A floor robot looks ahead with pairs of infrared parts, a sender and a receiver, behind a dark window. Light must not pass from one to the other inside the robot, nor by reflection from the window. This part keeps them apart. Measure from the middle of the pair, on the circuit board's front face.

- Sender and receiver stand at x ±3.2 and look straight forward.
- The board is 1.6 mm thick and has two 1.6 mm holes, at x 0, y ±3.5, for locating the part. It's glued there. A snap hook lies against the board's back, over both holes, so nothing may stick out behind.
- The window is part of a bumper. In normal running its back is 23.2 mm from the board. Pushed in, it comes to 19.5 mm from the board.
- Three pairs a robot, 150,000 parts a year.

Stray light has two ways across: along the board, and off the back of the window. Each gets its own barrier.

Along the board, a wall 1.8 mm thick and 9.4 mm long stands between sender and receiver and touches the board. Two 1.5 mm pins under it locate the part in the holes and give the glue something to hold.

Against the window, each eye has its own tube. The tubes end 18.9 mm from the board, as near the window as the bumper's travel allows. Their bores narrow from 4.2 to 3.4 mm on the way, so the sender's beam is trimmed and the receiver doesn't see its glare on the window.

Both tubes are one block, 13 × 6.6 mm, that starts 1.8 mm above the board. It's moulded in black ABS. The narrowing bores are also the draft for two plain core pins, so no slides are needed.

The part in OpenSCAD (millimetres):

```openscad
// Eye hood. z runs toward the window from the board's back face; the front face is at z = 1.6.

$fn = 96;
eps = 0.01;

DRAFT = 1;
HOOK_BARB = 0.7;
EYE_R = 119.5;
EYE_REACH = 140;
PCB = 1.6;
// sender and receiver have a tube each; the wall between them reaches the board and is pinned to it
EYE_PITCH = 6.4;
EYE_BORE = 4.2;
SEPTUM = [1.8, 9.4, 1.8];
SEPTUM_PIN = [3.5, 1.6];

wide = EYE_BORE + 2.4;
foot = PCB + SEPTUM[2];
end = EYE_REACH - EYE_R;

// The block round the two eyes; it narrows toward the window by the draft angle.
module block() {
    radius = wide / 2 - 0.3;
    height = end - foot;
    hull()
        for (x = [-1, 1], y = [-1, 1])
            translate([x * ((EYE_PITCH + wide) / 2 - radius), y * (wide / 2 - radius), foot])
                cylinder(h = height, r1 = radius, r2 = radius - height * tan(DRAFT));
}

// A rectangle drawn upward; it narrows on the way by the draft angle.
module drafted(size, height) {
    inset = 2 * height * tan(DRAFT);
    linear_extrude(height, scale = [1 - inset / size[0], 1 - inset / size[1]])
        square(size, center = true);
}

// The wall that stands between the eyes on the board, widest at the block's foot.
module wall() {
    size = [SEPTUM[0], SEPTUM[1]];
    translate([0, 0, foot])
        hull() {
            mirror([0, 0, 1]) drafted(size, SEPTUM[2]);
            drafted(size, 2);
        }
}

module septum_pins() {
    tip = HOOK_BARB + 0.05;
    for (y = [SEPTUM_PIN[0], -SEPTUM_PIN[0]])
        translate([0, y, tip])
            cylinder(h = PCB - tip + eps, d = SEPTUM_PIN[1] - 0.1);
}

// They narrow toward the window, so that none of its glare reaches the receiver.
module hood_bores() {
    slope = tan(1.3);
    for (x = [EYE_PITCH / 2, -EYE_PITCH / 2])
        translate([x, 0, foot - eps])
            cylinder(
                h = end - foot + 2 * eps,
                r1 = EYE_BORE / 2 + eps * slope,
                r2 = EYE_BORE / 2 - (end - foot + eps) * slope
            );
}

difference() {
    union() {
        block();
        wall();
        septum_pins();
    }
    hood_bores();
}
```
